A handbrake lever stands over a hole in the car's floor, and this plate closes the joint between them. It lies on the floor in sealant. x runs forward from the lever's pivot, on the centreline.

- Floor opening: x = -69 to 49, 32 mm wide.
- Bolts: M8 at x = -78 and 71. Each clamps an 18 mm round spacer onto the plate, welded to it at the plate's two ends.
- Rubber boot: its neck comes up through the plate. The neck measures 112 × 25 mm with 6 mm corners, from x = -66 to 46, and has a groove 1.6 mm wide all round. It seals when squeezed by 0.4 mm, both at the neck and in the groove.

The bolts press the plate flat, so it sees no bending. Expect salt water from below. The console allows 60 mm of width. Yearly need: 30,000.

Sealing sets every size here, and strength hardly any, so plain S235 strip will do.

The boot's groove is 1.6 mm wide and wants 0.4 mm of squeeze, so the plate is 2 mm thick. The window is 0.4 mm smaller than the neck on every side: 111.2 × 24.2 mm, with 5.6 mm corners.

Outside, the plate is 54 mm wide. That covers the floor opening by 11 mm along each side and stays inside the console. The full width runs from x = -68 to 67. From there the plate tapers to an ear with a 9 mm hole for each bolt, and still leaves more than 6 mm of sealant land at the opening's rear corners. The ears end flush with the spacers, where the welds are made.

Holes and outline are cut in one stroke. The plate is tumbled, and electrocoated after welding so that the seams are covered too.

CAD program (FreeCAD, mm):

```python
"""Backing plate."""

import FreeCAD as App
import Part
from FreeCAD import Vector

SHEET = 2
BACKING_W = 54
BACKING_ENDS = (-68, 67)
EAR_ENDS, EAR_W = (-87, 80), 14  # the plate tapers from BACKING_ENDS to these, an ear for each bolt
BOLTS_AT, BOLT_HOLE = [(71, 0), (-78, 0)], 9
BOOT_FROM = -66
BOOT_TO = 46
BOOT_W = 25
BOOT_R = 6
SQUEEZE = 0.4


def upright_edges(shape):
    return [e for e in shape.Edges if e.BoundBox.ZLength > SHEET / 2]


side = [
    (EAR_ENDS[1], EAR_W / 2),
    (BACKING_ENDS[1], BACKING_W / 2),
    (BACKING_ENDS[0], BACKING_W / 2),
    (EAR_ENDS[0], EAR_W / 2),
]

neck = Part.makeBox(
    BOOT_TO - BOOT_FROM - 2 * SQUEEZE,
    BOOT_W - 2 * SQUEEZE,
    SHEET,
    Vector(BOOT_FROM + SQUEEZE, -BOOT_W / 2 + SQUEEZE, 0),
)
neck = neck.makeFillet(BOOT_R - SQUEEZE, upright_edges(neck))

outline = [Vector(x, y, 0) for x, y in [*side, *[(x, -y) for x, y in side[::-1]]]]
plate = Part.Face(Part.makePolygon(outline + outline[:1])).extrude(Vector(0, 0, SHEET))
plate = plate.makeFillet(6, upright_edges(plate))
plate = plate.cut(neck)
for x, y in BOLTS_AT:
    plate = plate.cut(Part.makeCylinder(BOLT_HOLE / 2, SHEET, Vector(x, y, 0)))

result = plate
Part.show(result)
```
